Crews fill a drone's rotomoulded polyethylene spray tank by hose or can, often in gloves, through a neck that has to be added to the tank's flat top. The top is 4 mm thick and has a 92 mm hole; a screw cap with an M100 x 3 thread and a 24 mm deep skirt closes the neck on a flat gasket, 84 mm inside and 96.6 mm outside. Pesticide, sun and a firmly tightened cap are its whole load, the joint to the tank must not leak when the drone tilts, and 2,000 are needed a year.

The neck must become one with a polyethylene tank, and hardly any glue holds on that. So it is HDPE too and is spin-welded on. It is round, and at 2,000 a year turning costs less than a mould; a wall this thick would also sink if moulded.

- **Weld:** a 110 x 4 mm flange lies on the skin, 9 mm wide round the hole. Below it a 91.9 mm pilot, as long as the wall is thick, centres the neck while it spins.
- **Bore:** 84 mm, as the gasket's, so nothing catches the can's spout.
- **Wall:** 8 mm, of which the thread takes 1.8.
- **Top:** a plain nose of 96 mm guides the cap on before the thread bites, and gives the gasket a flat 6 mm wide.
- **Height:** 44 mm, which leaves about 16 mm between the cap's skirt and the flange.

The model, in build123d:

```python
"""Filler neck."""

import math
from functools import cache
from build123d import *

TANK_WALL = 4
TANK_TOP = 740
TANK_SUMP = 230
NECK_D = 100
NECK_TOP = 784
OUTLET_D = 33.6
OUTLET_END = 206


def sin(angle):
    return math.sin(math.radians(angle))


def tan(angle):
    return math.tan(math.radians(angle))


def figure(points):
    """A face in XY through corners (x, y); (x, y, r) rounds one."""
    ends = []
    for before, corner, after in zip(points[-1:] + points[:-1], points, points[1:] + points[:1]):
        p, r = Vector(*corner[:2]), corner[2] if len(corner) > 2 else 0
        a, b = (Vector(*before[:2]) - p).normalized(), (Vector(*after[:2]) - p).normalized()
        half = a.get_angle(b) / 2
        ends.append((p + a * (r / tan(half)), p + (a + b).normalized() * (r / sin(half) - r), p + b * (r / tan(half))) if r else (p,))
    edges = []
    for this, following in zip(ends, ends[1:] + ends[:1]):
        edges += [Edge.make_three_point_arc(*this)] if len(this) > 1 else []
        edges += [Edge.make_line(this[-1], following[0])] if (this[-1] - following[0]).length > 1e-6 else []
    return Face(Wire(edges))


def lathe(profile):
    """A half section (r, z) in XZ, to revolve about Z."""
    return Plane.XZ * figure(profile)


SPOUTS = {"filler neck": (NECK_D, NECK_TOP - TANK_TOP, 5.5, 84, 92), "outlet boss": (OUTLET_D, TANK_SUMP - OUTLET_END, 1, 25, 30)}  # outside, height, plain nose, bore, pilot
SPOUT_FLANGE = 4
SPOUT_LIP = 5


def spout_profiles(name):
    """Its outer end and its pilot, each from the free end; z = 0 on the tank's skin."""
    d, high, nose, bore, pilot = SPOUTS[name]
    r = d / 2
    return ([(r - 2, high), (r - 2, high - nose), (r, high - nose - 2), (r, SPOUT_FLANGE), (r + SPOUT_LIP, SPOUT_FLANGE), (r + SPOUT_LIP, 0)],
            [(pilot / 2 - 0.8, -TANK_WALL), (pilot / 2 - 0.05, 1 - TANK_WALL), (pilot / 2 - 0.05, 0), (r + SPOUT_LIP, 0)])


@cache
def spout(name):
    (outer, inner), bore = spout_profiles(name), SPOUTS[name][3] / 2
    with BuildPart() as tube:
        revolve(lathe([(bore, outer[0][1]), *outer[:-1], *inner[::-1], (bore, -TANK_WALL)]), Axis.Z)
    return tube.part


result = spout('filler neck')
```
